This part closes the nose of a small patrol robot under its chassis top and holds four ultrasonic sensors (M18 bodies, nuts 27 across flats) facing ahead at y ±28.5 and ±85.5, 221 high, and a marker lamp at each corner with a 55.4 × 7.4 mm lens; sizes are in mm from the ground midway between the wheels, x forward. The chassis top's underside is 247 high, and its front edge runs straight at x 346 between y ±120, then back towards x 281 at y ±166; the side skirts' inner faces stand at y ±166, end at x 277, curve inward above 243, and have 5.5 mm holes at x 260, 186 and 224 high. Downward-looking sensors behind each corner sight past it at x 336, y ±127, 157 high; it meets rain and light scrapes only, and 60 are needed a year.

The outline is one strip with five flats, so I laser it from 3 mm 5052 and make four bends, the outer ones first, with 4 mm inside radii. It follows the chassis top's edge, 0.4 mm below it.

The end tabs slide inside the skirts. Each takes two pressed-in M5 nuts, so the screws go in from outside, and its upper edge stops at 242 to clear the skirt's bend.

The front face reaches down only to 187, and the corner flats taper from 157 at the sides to 187 at the front. With a straight lower edge at 157, the corners would stand in the downward sensors' sight. The sensors pass 18.5 mm holes, each clamped by its nuts. The lamps shine through 56 × 8 mm slots and are glued behind them. The edges are brushed, and the part is powder-coated against the rain.

CAD program (CadQuery, mm):

```python
"""Bumper."""

import math
import cadquery as cq

SHEET, BEND_R = 3.04, 4                      # 5052 sheet of the chassis and frames
BEND_OUT = SHEET + BEND_R
SEAM = 0.4
CLINCH = {4: (5.4, 7.9, 2), 5: (6.4, 8.7, 2), 6: (8.7, 11, 4)}  # shank, body, height
TOP_Z, SKIRT_Z, APRON_Y = 250, 157, 169
APRON_CORNER = 277
BUMPER_X = 346
BUMPER_Y = 120
BUMPER_Z = 187
TUB_TOP = TOP_Z - SHEET
SENSOR_D, SENSOR_PITCH, SENSOR_Z = 18, 57, 221
CORNER_SLOT, CORNER_SLOT_Z = (56, 8), 236    # kept off the bends
BUMPER_TAB_X, BUMPER_SCREW_X, BUMPER_SCREW_Z = 246, 260, (186, 224)

WING_START, WING_END = (APRON_CORNER + 4, APRON_Y - SHEET), (BUMPER_X, BUMPER_Y)
run, drop = WING_END[0] - WING_START[0], WING_START[1] - WING_END[1]
# on the outside of the wing at -y, x forward along it and y up
WING = cq.Plane(
    origin=((WING_START[0] + WING_END[0]) / 2, -(WING_START[1] + WING_END[1]) / 2, CORNER_SLOT_Z),
    xDir=(run, drop, 0),
    normal=(drop, -run, 0),
)

top, half = TUB_TOP - SEAM, math.hypot(run, drop) / 2
turn = math.atan2(drop, run)
first, last = BEND_OUT * math.tan(turn / 2) - half, half - BEND_OUT * math.tan(math.pi / 4 - turn / 2)

# bent sheet, open at the back, top and bottom
plan = [
    (BUMPER_TAB_X, -WING_START[1]),
    (WING_START[0], -WING_START[1]),
    (BUMPER_X, -BUMPER_Y),
    (BUMPER_X, BUMPER_Y),
    (WING_START[0], WING_START[1]),
    (BUMPER_TAB_X, WING_START[1]),
]
bumper = (
    cq.Workplane("XY", origin=(0, 0, SKIRT_Z))
    .polyline(plan).close()
    .extrude(top - SKIRT_Z)
    .edges("|Z and (not <X)").fillet(BEND_OUT)
    .faces("|Z or <X").shell(-SHEET)
)

# room for the apron's bend above the tabs
tab_top = TOP_Z - BEND_OUT - 1
bumper = bumper.cut(
    cq.Workplane("XY", origin=(BUMPER_TAB_X, 0, tab_top))
    .box(APRON_CORNER + SEAM - BUMPER_TAB_X, 2 * APRON_Y, top - tab_top, centered=(False, True, False))
)

# raised lower edge of the front
bumper = bumper.cut(
    cq.Workplane("XY", origin=(BUMPER_X - SHEET, 0, SKIRT_Z))
    .box(SHEET, 2 * BUMPER_Y - BEND_OUT, BUMPER_Z - SKIRT_Z, centered=(False, True, False))
)

# sloped lower edges and slots of the wings
low, high = SKIRT_Z - CORNER_SLOT_Z, BUMPER_Z - CORNER_SLOT_Z
slope = (
    cq.Workplane(WING)
    .polyline([(first, low), (last, high), (last + 20, high), (last + 20, low)]).close()
    .extrude(20, both=True)
)
slot = cq.Workplane(WING).rect(*CORNER_SLOT).extrude(-SHEET)
for tool in (slope, slot):
    bumper = bumper.cut(tool).cut(tool.mirror("XZ"))

# front sensors
bumper = bumper.cut(
    cq.Workplane("YZ", origin=(BUMPER_X, 0, SENSOR_Z))
    .rarray(SENSOR_PITCH, 1, 4, 1)
    .circle((SENSOR_D + 0.5) / 2)
    .extrude(-SHEET)
)

# screws through both tabs
bumper = bumper.cut(
    cq.Workplane("XZ")
    .pushPoints([(BUMPER_SCREW_X, z) for z in BUMPER_SCREW_Z])
    .circle(CLINCH[5][0] / 2)
    .extrude(APRON_Y, both=True)
)

result = bumper
```
